- Needed: 200,000 a year of a compound reduction gear for a small servo. It idles on a 1.4 mm steel shaft that turns separately.
- Zero height is the thrust boss under it, 3.8 across. The floor round the boss is at -0.15, inside a well of radius 5.49.
- Driven by a nylon pinion 6.5 away: 13 teeth, module 0.2, 20°, shift +0.3, tip 3.16, from 0.10 to 1.25. Ratio 52:13. That gear's wheel, 8.62 across, starts at 1.25.
- Drives an acetal wheel on the same neighbouring axis: 25 teeth, module 0.4, 22.5°, shift -0.14, tip 10.7, from 2.05 to 3.75, already thinned. Ratio 25:7.
- A slower gear's hub hangs over it at 4.15 and must never clamp it.
- Backlash 0.04 in the first mesh.
- 17 mN m at stall, about 1,070 rpm, greased.

Both mates sit on one axis, so the gear is a thin wheel with a tall pinion above it. At stall the seven-tooth pinion carries 17 mN m at 1.42 mm, which is 12 N on a 1.7 mm face. The wheel's finer teeth are loaded harder still, to about 50 MPa at the root. Acetal yields at 65 and damp nylon sooner, so I mould it in unfilled acetal.

The wheel has 52 teeth and is 0.9 mm thick. Between it and the next wheel I fill the pinion's tooth gaps with a collar 3.94 mm across. It ties the feet of the teeth together, ends 0.25 mm below the next wheel, and still clears the nylon wheel beside it.

Small hubs take the thrust at both ends. The gear is 4.0 mm high overall, which leaves 0.15 mm of float under the hub above. The 1.44 mm bore runs freely on the shaft.

The wheel's underside is only 0.25 mm above the floor, so the three gates lie in dimples 0.3 mm deep, at a radius outside the boss.

The part in CadQuery (millimetres):

```python
"""Second gear. Origin under the wheel, 0.1 above the brief's zero. It idles on the steel shaft, with end float under the slower gear's hub."""

import math
import cadquery as cq

bottom_h = 3.6
middle_h = 9.4
lower_seam = bottom_h
upper_seam = lower_seam + middle_h
deck_t = 0.9
play = 0.15  # room round what must not rub or bottom
bore_lead_in = 0.1
fit = 0.05  # by which the collar's radius exceeds that of the pinion's tips
running_fit = 0.04
deck_z = upper_seam - deck_t  # this and the other levels ending in _z are heights above the servo's base
backlash = 0.04  # of each mesh, taken off its wheel
# teeth: count, module, pressure angle, shift, tip diameter, form diameter
wheel_2 = (52, 0.2, 20, -0.3, 10.68, 9.92)
pinion_2 = (7, 0.4, 22.5, 0.4, 3.84, 2.52)
face_1 = 0.6
face_2 = 0.9
face_3 = 1.7
hub_d, pinion_hub_d, hub_h = 2.4, 2.1, 0.1  # moulded thrust hubs; the gates lie behind them, in the webs
gate_count = 3
web_gate_r = 2.8
gate_dimple_d = 0.8
gate_dimple_depth = 0.3
wheel_gap = 0.25
wheel_2_z = deck_z + play
wheel_1_z = wheel_2_z + face_2 + wheel_gap
wheel_3_z = wheel_1_z + face_1 + 2 * hub_h
output_z = wheel_3_z + face_3 + wheel_gap
pot_shaft_d = 1.4


def polar(r, angle):
    return r * math.cos(math.radians(angle)), r * math.sin(math.radians(angle))


def tip_r(teeth):
    _, _, _, _, tip_d, _ = teeth
    return tip_d / 2


def gear_outline(teeth, toward, z=0):
    """Involute teeth with fully rounded roots. A wheel has a tooth toward its mate, a pinion a gap."""
    count, module, pressure_angle, shift, _, form_d = teeth
    is_pinion = teeth == pinion_2
    pressure, step = math.radians(pressure_angle), 360 / count
    base, foot, tip = module * count / 2 * math.cos(pressure), form_d / 2, tip_r(teeth)
    start = max(base, foot)
    thickness = module * (math.pi / 2 + 2 * shift * math.tan(pressure)) - (0 if is_pinion else backlash)

    def roll(r):
        return math.acos(min(base / r, 1))

    def half(r):
        return math.degrees(thickness / (module * count) + math.tan(pressure) - pressure - math.tan(roll(r)) + roll(r))

    gap = math.radians(step / 2 - half(foot))
    root = foot * (math.cos(gap) - math.sin(gap) * math.tan(math.pi / 4 - (gap + roll(foot)) / 2))
    radii = [start + (tip - start) * k for k in (0, 0.15, 0.4, 0.7, 1)]
    first = toward + step * 0.5 * is_pinion
    outline = cq.Workplane("XY", origin=(0, 0, z)).moveTo(*polar(foot, first - half(start)))
    for n in range(count):
        a = first + step * n
        if start > foot:
            outline = outline.lineTo(*polar(start, a - half(start)))
        outline = (
            outline.spline([polar(r, a - half(r)) for r in radii[1:]], includeCurrent=True)
            .threePointArc(polar(tip, a), polar(tip, a + half(tip)))
            .spline([polar(r, a + half(r)) for r in radii[-2::-1]], includeCurrent=True)
        )
        if start > foot:
            outline = outline.lineTo(*polar(foot, a + half(start)))
        outline = outline.threePointArc(polar(root, a + step / 2), polar(foot, a + step - half(start)))
    return outline.close()


def bore(d, bottom, top):
    """A gear's bore, with its lead-in at the bottom."""
    return (
        cq.Workplane("XZ")
        .moveTo(0, bottom)
        .lineTo(d / 2 + bore_lead_in, bottom)
        .lineTo(d / 2, bottom + bore_lead_in)
        .lineTo(d / 2, top)
        .lineTo(0, top)
        .close()
        .revolve(360, (0, 0, 0), (0, 1, 0))
    )


def gate_dimples(r):
    """A ring of dimples under a wheel, which take the scars of its gates."""
    return (
        cq.Workplane("XY")
        .polarArray(r, 0, 360, gate_count)
        .circle(gate_dimple_d / 2)
        .extrude(gate_dimple_depth)
    )


top = output_z - wheel_2_z
collar = cq.Workplane("XY").circle(tip_r(pinion_2) + fit).extrude(wheel_3_z - wheel_gap - wheel_2_z)  # ties the feet of the teeth
hub = cq.Workplane("XY").circle(hub_d / 2).extrude(-hub_h)
pinion_hub = cq.Workplane("XY").circle(pinion_hub_d / 2).extrude(top)

result = (
    gear_outline(wheel_2, 180)
    .extrude(face_2)
    .union(gear_outline(pinion_2, 180, face_2).extrude(top - hub_h - face_2))
    .union(collar)
    .union(hub)
    .union(pinion_hub)
    .cut(bore(pot_shaft_d + running_fit, -hub_h, top))
    .cut(gate_dimples(web_gate_r))
)
```
